An exercise glove bends each finger by air, with sections that lengthen along its back. Design one section.

1. It joins two collars. At rest their faces are 20 mm apart along the axis, and turned 24° to each other.
2. In each collar is a barb: nose 8.3 mm, flush with the face; ridge 10.9 mm, 1.6 mm in; then a 9 mm shank to a flange 3.7 mm in. The sleeve round it has a bore of at least 12.3 mm.
3. The wearer's joint lies 25.6 mm below the axis (thumb 27.2 mm). The section goes from straight to 52°.
4. It works at 150 kPa and at 80 kPa of vacuum, and returns to rest when vented.
5. On a lever of 13.5 mm, from its axis to the middle of the cloth's layers, it must give at least 0.21 N m at the full bend of 52°.
6. Room: 20 mm across; the cloth is 11.5 mm below the axis.
7. It can be pulled off and changed.
8. 280,000 a year.

The torque sets the diameter. Crests of 19.5 mm and roots of 11.5 mm give 165 mm² inside, so 25 N, and 0.33 N m at 13.5 mm. The stretched folds take 0.12 N m of that at full bend. About 0.21 N m is left, which is just enough.

It is blow moulded in its rest curve, from a soft vinyl-acetate grade of LDPE with a 0.5 mm wall. From there the fist is 28° away, and each of the five folds opens by 2.5 mm. Blown straight, they would need 4.7 mm and more force than the air gives.

Straightening shortens it by 10.7 mm, or 11.4 mm on the thumb. The folds nest after 12 mm, which ends the stroke just past straight.

The necks are 11 mm outside, so their 10 mm bore stretches by 0.9 mm over the ridge and seals there. Each ends in a lip of 9.6 mm that hooks in behind the ridge, without glue. Fatigue life has to be tested.

CAD program (FreeCAD, mm):

```python
"""Short bellows."""

import math
import FreeCAD as App
import Part
from FreeCAD import Vector

FOLDS, LENGTH, ANGLE = 5, 20, 24
CREST_D, CREST_R = 19.5, 0.8
ROOT_D, ROOT_R, BELLOWS_WALL = 11.5, 0.3, 0.5  # a fold has 9.5 of wall; the folds nest at a pitch of 1.6 and so end the opening stroke
NECK_D, NECK_L = 11, 3.7  # as blown; the ridge of its barb stretches it by 0.9
LIP_D, LIP_L, LIP_RUN = 9.6, 1.1, 0.5  # a neck's end is blown narrower, and hooks in behind that ridge

ORIGIN, AXIS = Vector(0, 0, 0), Vector(0, 1, 0)


def edge_line(corners):
    """Lines and arcs through corners (radius, y, corner radius), drawn on the YZ plane."""
    points = [Vector(0, y, -r) for r, y, _ in corners]
    edges, last = [], points[0]
    for k in range(1, len(points) - 1):
        point, radius = points[k], corners[k][2]
        back = (points[k - 1] - point).normalize()
        on = (points[k + 1] - point).normalize()
        half = back.getAngle(on) / 2
        run = radius / math.tan(half)
        a, b = point + back * run, point + on * run
        middle = point + (back + on).normalize() * (radius / math.sin(half) - radius)
        edges.append(Part.LineSegment(last, a).toShape())
        edges.append(Part.Arc(a, middle, b).toShape())
        last = b
    edges.append(Part.LineSegment(last, points[-1]).toShape())
    return edges


def along(run):
    """The place on a section's axis, this far from its start."""
    radius = LENGTH / math.radians(ANGLE)
    turn = App.Rotation(Vector(1, 0, 0), -math.degrees(run / radius))
    return App.Placement(ORIGIN, turn, Vector(0, 0, -radius))


def neck_line(inset, longer, sign):
    """The outline (radius, y) of a neck, from the end of its lip to the first fold."""
    lip, neck = LIP_D / 2 - inset, NECK_D / 2 - inset
    step = NECK_L - LIP_L - inset * math.tan(math.atan2(NECK_D - LIP_D, 2 * LIP_RUN) / 2)
    corners = [(lip, NECK_L + longer, 0), (lip, step, ROOT_R + inset), (neck, step - LIP_RUN, CREST_R - inset), (neck, 0, 0)]
    return edge_line([(radius, sign * y, corner_r) for radius, y, corner_r in corners])


def rim(place, y, radius):
    """A circle around the axis, starting on the same side as the revolved profiles."""
    turn = App.Rotation(Vector(0, 0, -1), Vector(-1, 0, 0), Vector(0, 1, 0))
    circle = Part.makeCircle(radius)
    circle.Placement = place * App.Placement(Vector(0, y, 0), turn)
    return circle


def revolved(place, edge):
    """The face that an edge sweeps around the axis at a place."""
    return edge.revolve(ORIGIN, AXIS, 360).transformed(place.toMatrix())


def bellows_body(hollow=False, longer=(0, 0)):
    """All within the outer skin of a section, or the air in it: round crests and roots, straight flanks between, and a neck at each end."""
    inset, pitch, last = BELLOWS_WALL * hollow, LENGTH / FOLDS, 2 * FOLDS
    rise = (CREST_D - ROOT_D) / 2 - CREST_R - ROOT_R
    flank = math.atan2(rise, pitch / 2) + math.asin((CREST_R + ROOT_R) / math.hypot(rise, pitch / 2))
    start, end = along(0), along(LENGTH)
    rings = []
    for k in range(last + 1):
        root = ROOT_D if 0 < k < last else NECK_D
        if k % 2:
            centre, radius = CREST_D / 2 - CREST_R, CREST_R - inset
        else:
            centre, radius = root / 2 + ROOT_R, -ROOT_R - inset
        low, high = -flank * (k > 0), flank * (k < last)
        profile = [(abs(radius) * math.sin(a), centre + radius * math.cos(a)) for a in (low, (low + high) / 2, high)]
        rings.append((along(k * pitch / 2), profile))
    faces = []
    for place, more, sign in zip((start, end), longer, (-1, 1)):
        faces.append(Part.Face(Part.Wire([rim(place, sign * (NECK_L + more), LIP_D / 2 - inset)])))
        faces += [revolved(place, edge) for edge in neck_line(inset, more, sign)]
    for place, profile in rings:
        arc = Part.Arc(*[Vector(0, y, -radius) for y, radius in profile]).toShape()
        faces.append(revolved(place, arc))
    for (a, before), (b, after) in zip(rings, rings[1:]):
        faces.append(Part.makeRuledSurface(rim(a, *before[-1]), rim(b, *after[0])))
    return Part.Solid(Part.Shell(faces))


result = bellows_body().cut(bellows_body(True, (1, 1)))
Part.show(result)
```
